The battery lies flat on the back plate under a tray that holds it down, but the tray is open at both ends. I need something at each end to keep the battery from sliding out sideways.

The battery is 150 long, 95 wide and 70 high, weighs 2.05 kg, and has edges rounded to 5 mm. At each end two M4 studs stand 8 mm out of the plate, 24 apart and 12 from the battery's end face; their nuts are 7 mm across flats. The cover's wall is 29 mm from the battery's end. Thin cables cross 22 mm above the plate, so stay below them.

Someone will carry the machine lying on its side. Count knocks there as 5 g, which makes 100 N. That's two a machine, 120 a year.

An angle with its foot turned away from the battery does the job: the nuts stay in reach, and the upright stands close to the end face, with 1.05 mm to spare. That is why the foot's flat is 13 mm long. A flat of 14 mm would leave 0.05 mm, too little for a folded angle and a bought battery: the holes' play adds only 0.25 mm at each end, so a battery over 150.6 mm long would keep the angles off their studs. With 13 mm, a battery of up to 152.6 mm goes in.

It is laser-cut from 1.5 mm 5052, which bends without cracking at an inside radius of 1.5 mm. The upright is 19 mm high. That passes the battery's rounded edge, bears on 14 mm of flat face and stays under the cables. With 100 N about 11 mm above the foot, a width of 40 mm gives 1,100 / 15 = 73 MPa at the bend, well below yield.

The two 4.5 mm holes lie 5 mm from the foot's end, so 8 mm remain to the bend, and a nut sits flat. The part is symmetrical, so one turned round serves the other end. Tumbling takes off the sharp edges beside the cables.

The part in build123d (millimetres):

```python
"""Battery stop."""

from math import cos, radians, tan
from build123d import *

TRAY_T = 1.5
STOP_FOOT, STOP_RISE, STOP_WIDE, STOP_HOLES = 13, 16, 40, (5, 24)  # angles at the battery's ends; the foot's length leaves 1 mm of room at each
CLEARANCE = {3: 3.4, 4: 4.5, 5: 5.5, 6: 6.6, 8: 9}


def k_factor(radius, thick):
    return 0.38 if radius <= thick else 0.43 if radius <= 3 * thick else 0.5


def allowance(radius, angle, thick):
    """The length of a bend in the flat."""
    return radians(abs(angle)) * (radius + k_factor(radius, thick) * thick)


def skew_of(step):
    return step[2] if isinstance(step, tuple) and step[2:] else 0


def marks(path, thick):
    """Where each stretch of a path begins in the flat, and where the last ends. A stretch is a length, or (inner radius, angle); a third number, not used in this part, sets the bend askew."""
    out = [0]
    for step in path:
        out.append(out[-1] + (allowance(*step[:2], thick) / cos(radians(skew_of(step))) if isinstance(step, tuple) else step))
    return out


def round_bend(radius, angle, thick, skew=0):
    """The move from the start of a bend to its end."""
    centre, aside = thick + radius if angle > 0 else -radius, allowance(radius, angle, thick) * tan(radians(skew))
    return Rot(0, 0, skew) * Pos(0, -aside, centre) * Rot(0, -angle, 0) * Pos(0, 0, -centre) * Rot(0, 0, -skew)


def along(path, thick):
    """The underside's place at the start of each stretch, and at the end."""
    out = [Location()]
    for step in path:
        out.append(out[-1] * (round_bend(*step[:2], thick, skew_of(step)) if isinstance(step, tuple) else Pos(step, 0, 0)))
    return out


def bend_axis(bend, thick):
    return Axis((0, 0, thick + bend[0]), (0, -1, 0)) if bend[1] > 0 else Axis((0, 0, -bend[0]), (0, 1, 0))


def formed(blank, path, thick):
    """A flat blank, bent across its x along a path."""
    xs, parts, face = marks(path, thick), [], blank.face()
    for step, start, x0, x1 in zip(path, along(path, thick), xs, xs[1:]):
        if not isinstance(step, tuple):
            strip = face & Face.make_rect(x1 - x0, 2000).moved(Pos((x0 + x1) / 2, 0))
            parts += [Solid.extrude(f, (0, 0, thick)).moved(start * Pos(-x0, 0, 0)) for f in strip.faces()]
            continue
        spans, rings = [], []
        for k in range(7):
            x = min(max(x0 + (x1 - x0) * k / 6, x0 + 1e-6), x1 - 1e-6)
            ys = [v.Y for v in (Face(face.outer_wire()) & Edge.make_line((x, -1000), (x, 1000))).vertices()]
            spans.append((round(min(ys), 4), round(max(ys), 4)))
            ring = Wire.make_polygon([(0, min(ys), 0), (0, max(ys), 0), (0, max(ys), thick), (0, min(ys), thick)])
            rings.append(ring.moved(round_bend(step[0], step[1] * k / 6, thick)))
        bend = Solid.revolve(Face(rings[0]), abs(step[1]), bend_axis(step, thick)) if len(set(spans)) == 1 else Solid.make_loft(rings)
        for hole in face.inner_wires():
            at = hole.bounding_box().center()
            if x0 < at.X < x1:
                bend -= round_bend(step[0], step[1] * (at.X - x0) / (x1 - x0), thick) * Pos(0, at.Y, -thick) * Solid.make_cylinder(hole.bounding_box().size.Y / 2, 3 * thick)
        parts.append(bend.moved(start))
    return parts[0].fuse(*parts[1:], tol=1e-4).clean()


STOP_PATH = [STOP_FOOT, (TRAY_T, 90), STOP_RISE]


def battery_stop_blank():
    length = marks(STOP_PATH, TRAY_T)[-1]
    with BuildSketch() as blank:
        RectangleRounded(length, STOP_WIDE, 3, align=(Align.MIN, Align.CENTER))
        with Locations(*[(STOP_HOLES[0], y * STOP_HOLES[1] / 2) for y in (-1, 1)]):
            Circle(CLEARANCE[4] / 2, mode=Mode.SUBTRACT)
    return blank.sketch


with BuildPart() as angle:
    add(formed(battery_stop_blank(), STOP_PATH, TRAY_T))

result = angle.part
```
